Behind a dark window, 35 small LEDs on a circuit board must read as clean digits and signs, without light leaking from one to the next. From the display's centre, four seven-segment digits stand at x = -24, -11, 10 and 24, y = -2.5 mm; their LEDs lie at the middle, 7.6 mm above and below it, and 4.2 mm to each side at heights of ±3.8 mm. Seven single signs stand upright at y = 13 mm and x = -22, -11, 0, 15, 19, 23 and 27. The board is 1.6 mm thick and has 2 mm holes at (-30, 18) and (0, -18). The case's inner face is 3.3 mm above it, with a 62 x 38 mm opening. Screw bosses leave 48 mm across. 20,000 a year, fitted by hand without tools.

Light leaks sideways through any gap, so the mask is a solid block with a shaft over each LED rather than a thin stencil. It is 3.1 mm high and fills the space between board and case but for 0.2 mm.

Each shaft is a slot of 5 x 1.7 mm at the board, with 0.4 mm corners. That makes a readable stroke and still leaves about 1.3 mm of plastic where two strokes of a digit come closest, and 2.3 mm between the tightest signs.

The plan is 66 x 42 mm at the board, and at the case it still reaches 1.9 mm beyond the opening on every side. The case therefore holds the mask down and hides its edge, and no screw or glue is needed. Two pegs of 1.8 mm drop into the board's holes. They are placed off-centre, so a mask put on the wrong way round shows at once: its pegs still enter the holes, but it lies 30 mm off and leaves two digits bare.

Moulded in dark ABS, the block and all its shafts need only a plain two-part mould. With straight walls, though, the mould's 35 cores would hold the block fast. Shafts, rim and pegs therefore have 1° of draft, and all are widest at the board's top, where the mould parts. Each shaft narrows by 0.05 mm a side on its way to the case, and shows a stroke of 4.9 x 1.6 mm there.

The part in CadQuery (millimetres):

```python
"""Light mask. The display's centre is at x = -23, y = 0; z = 0 is the board's top."""

import cadquery as cq

DRAFT = 1  # from the board's top, where the mould parts
WINDOW_SEAT = 18.5
BOARD_Z = 13.6
BOARD_T = 1.6
MASK_X, MASK_L, MASK_W, MASK_PEGS, MASK_PEG_D = -23, 66, 42, [(-53, 18), (-23, -18)], 2
DIGITS, DIGIT_Y, SEGMENT = (-47, -34, -13, 1), -2.5, (5, 1.7)  # minutes, opening time, closing time
SEGMENTS = [(0, 7.6, 0), (4.2, 3.8, 90), (4.2, -3.8, 90), (0, -7.6, 0), (-4.2, -3.8, 90), (-4.2, 3.8, 90), (0, 0, 0)]
SIGNS, SIGN_Y = (-45, -34, -23, -8, -4, 0, 4), 13  # three modes, four bars of charge
LAMPS = [(x + u, DIGIT_Y + v, turn) for x in DIGITS for u, v, turn in SEGMENTS] + [(x, SIGN_Y, 90) for x in SIGNS]

outline = cq.Sketch().rect(MASK_L, MASK_W).vertices().fillet(2)
mask = (
    cq.Workplane("XY", origin=(MASK_X, 0, 0))
    .placeSketch(outline)
    .extrude(WINDOW_SEAT - BOARD_Z - BOARD_T - 0.2, taper=DRAFT)
)

# the shafts, cut on past the block's top
segment = cq.Sketch().rect(*SEGMENT).vertices().fillet(0.4).reset()
shafts = (
    cq.Workplane("XY")
    .placeSketch(*[segment.moved(cq.Location((x, y, 0), (0, 0, 1), turn)) for x, y, turn in LAMPS])
    .extrude(WINDOW_SEAT - BOARD_Z - BOARD_T, taper=DRAFT)
)
mask = mask.cut(shafts)

# the same draft, toward the tip
peg = cq.Solid.makeCone(MASK_PEG_D / 2 - 0.13, MASK_PEG_D / 2 - 0.1, BOARD_T, pnt=cq.Vector(0, 0, -BOARD_T))
pegs = cq.Workplane("XY").pushPoints(MASK_PEGS).eachpoint(lambda loc: peg.moved(loc))
mask = mask.union(pegs)

result = mask
```
